Fifty times a year, a pushing robot needs a front piece that slips under an opponent's edge 1 mm above a flat indoor floor, then bears 10 N riding on it and 42 N pushing back at its tip. It sits against the body's flat front face (x = 0, floor z = 0), held by four M3 screws that stand 4.5 mm out at z 12.5, y ±14 and ±42, and can move 1 mm up and down in the body's upright slots, and located by a key 16 wide, 8 high and 1.6 mm deep with 45° flanks, centred on that line; it must be adjustable 1 mm up and down. The body is 139 mm wide with 20 mm corner radii and starts at z 5; the front tyres, 68 mm in diameter and 29 wide, have their middles at x −36, y ±89.5, and the piece may reach 67 mm forward and 115 mm to each side.

A fixed ramp needs no moving parts and takes the push straight into the body. It is 29 mm long and 20 mm high, a slope of 34°. At that height it clears the tyres by 4.6 mm, and by 4.3 mm when set 1 mm up.

The lip ends in a 0.45 mm land. Set 0.2 mm off the floor, it reaches 0.65 mm, under the 1 mm edge. The sole rises to 4 mm at the back, so only the lip runs close to the floor.

The back is 189 mm wide and shields two thirds of each tyre's width. The ends sweep in at 45° to a 130 mm lip.

PETG is printed with the ramp on the bed, which makes the ramp smooth and runs the layers unbroken into the lip. Holes 5.5 mm deep take 4 mm threaded inserts. The key's pocket is 10 mm high, which allows the 1 mm each way. Two low feet reach 11 mm back round the body's corners, cut clear so that only the flat back bears.

The model, in CadQuery:

```python
"""Wedge. Its ramp lies level on z = 0, with the wedge below it: turn it over to print. x runs along the ramp, from the back's top edge at the origin to the lip."""

import math
import cadquery as cq

INSERT_D = 4
PLAY = 0.3  # a side, at printed faces
EDGE = 0.3  # chamfer on edges that lie on the print bed
BODY_L = 163
BODY_W = 139
BODY_R = 20
WEDGE_W, LIP_W, WEDGE_L = 189, 130, 29
WEDGE_TOP, WEDGE_HEEL = 20, 4  # heights of the back's edges above the floor
LIP_Z = 0.2  # the lip is set down on a feeler of this thickness, with the robot on its wheels
LIP_T = 0.45
FOOT_L, FOOT_ROOT_Z, FOOT_TIP_Z = 11, 8, 5.5  # feet that reach back round the shell's front corners, and the heights of their tops
RAMP = math.degrees(math.atan2(WEDGE_TOP - LIP_Z - LIP_T, WEDGE_L))
WEDGE_SCREW_Z, WEDGE_SCREW_PITCH, WEDGE_SCREWS = 12.5, 28, 4
WEDGE_SCREW_Y = [(k - (WEDGE_SCREWS - 1) / 2) * WEDGE_SCREW_PITCH for k in range(WEDGE_SCREWS)]
WEDGE_TRAVEL = 1  # up and down, in the front wall's slots
WEDGE_HOLE = 5.5  # depth of its insert holes
KEY_L, KEY_W, KEY_H = 16, 8, 1.6  # tapered key that locates the wedge sideways

ground = cq.Location((0, 0, 0), (0, 1, 0), -RAMP) * cq.Location((0, 0, -WEDGE_TOP))  # the floor, under the wedge's back
plan = (
    cq.Workplane("XY")
    .polyline([(0, -WEDGE_W / 2), (WEDGE_L, -LIP_W / 2), (WEDGE_L, LIP_W / 2), (0, WEDGE_W / 2)])
    .close()
    .extrude(WEDGE_TOP)
)
wedge = (
    cq.Workplane("XZ")
    .polyline([(0, WEDGE_HEEL), (WEDGE_L, LIP_Z), (WEDGE_L, LIP_Z + LIP_T), (0, WEDGE_TOP)])
    .close()
    .extrude(WEDGE_W / 2, both=True)
    .intersect(plan)
    .edges(">Z")
    .chamfer(EDGE)
)

# Feet, as wide as the shell and cut clear of its corners
feet = (
    cq.Workplane("XZ")
    .polyline([(-FOOT_L, WEDGE_HEEL), (0, WEDGE_HEEL), (0, FOOT_ROOT_Z), (-FOOT_L, FOOT_TIP_Z)])
    .close()
    .extrude(BODY_W / 2, both=True)
)
shell = (
    cq.Workplane("XY")
    .center(-BODY_L / 2, 0)
    .rect(BODY_L, BODY_W + 2 * PLAY)
    .extrude(WEDGE_TOP)
    .edges("|Z")
    .fillet(BODY_R - 2 * PLAY)
)
wedge = wedge.union(feet).cut(shell)

# Pocket for the shell's key, and insert holes
back = cq.Workplane("YZ", origin=(0, 0, WEDGE_SCREW_Z))
key = back.rect(KEY_L + 2 * PLAY, KEY_W + 2 * WEDGE_TRAVEL).extrude(KEY_H + PLAY, taper=45)
inserts = back.pushPoints([(y, 0) for y in WEDGE_SCREW_Y]).circle(INSERT_D / 2).extrude(WEDGE_HOLE)
wedge = wedge.cut(key).cut(inserts)

result = cq.Workplane(obj=wedge.val().moved(ground))
```
